- Two of these carry each pivot of a robot's lifting links, one from either end of the link's boss.
- Boss: steel, 80 mm outside, 60 mm bore, 119 mm long. Datum: its middle.
- Pin: hardened and ground, 49.96 mm, standing still in a fork whose cheeks are 126 mm apart.
- Grease comes out of the pin through a 4 mm hole 17 mm from the datum, and must reach both bushes.
- Load: up to 53 kN across the pivot, shared by two; sideways up to 4.7 kN against a cheek.
- Motion: 60 degrees to and fro, at 8 degrees a second.
- Wet, gritty surroundings; replaceable in a workshop press.
- 480 a year.

Slow swinging under load, with grease and grit, suits phosphor bronze on a hardened pin. I turn the bush from cored bar, which spares drilling out the middle, though more than half of the bar still goes into chips, mostly behind the flange.

The grease hole sets the length. Its edge lies 19 mm from the boss's middle, so a 40 mm bush, ending at 19.5 mm, just leaves it open into the room between the two. The pressure is 26,500 N over 50 × 40 mm, or 13 MPa, moderate for greased bronze.

A flange 76 mm across and 3 mm thick keeps the boss off the cheek. Two flanges make the boss 125 mm long in a 126 mm fork, and 4.7 kN sideways is under 2 MPa on one.

The outside is 60.06 mm, a press fit in the 60 mm bore, with a 1 mm chamfer to start it. Pressing closes the bore, so I turn it to 50.1 mm and expect about 0.09 mm of play on the pin.

CAD program (FreeCAD, mm):

```python
"""Link bush. The origin is on the axis in the boss's end face, 59.5 mm from the boss's middle; z points out of the boss, to the cheek."""

import FreeCAD as App
import Part
from FreeCAD import Vector

BUSH_LIP = 3
BUSH_PLAY = 0.1
LINK_PIN_D = 50
LINK_BUSH_D = 60
LINK_BUSH_L = 40


def profile(points):
    """The half section (radius, z) of a turned piece."""
    corners = [Vector(x, 0, z) for x, z in points]
    return Part.Face(Part.makePolygon(corners + corners[:1]))


r, bore = LINK_BUSH_D / 2 + 0.03, (LINK_PIN_D + BUSH_PLAY) / 2
bush = profile([
    (bore, BUSH_LIP - 0.5),
    (bore + 0.5, BUSH_LIP),
    (38, BUSH_LIP),
    (38, 0),
    (r, 0),
    (r, -LINK_BUSH_L + 1),
    (r - 1, -LINK_BUSH_L),
    (bore + 0.5, -LINK_BUSH_L),
    (bore, -LINK_BUSH_L + 0.5),
]).revolve(Vector(0, 0, 0), Vector(0, 0, 1), 360)

result = bush
Part.show(result)
```
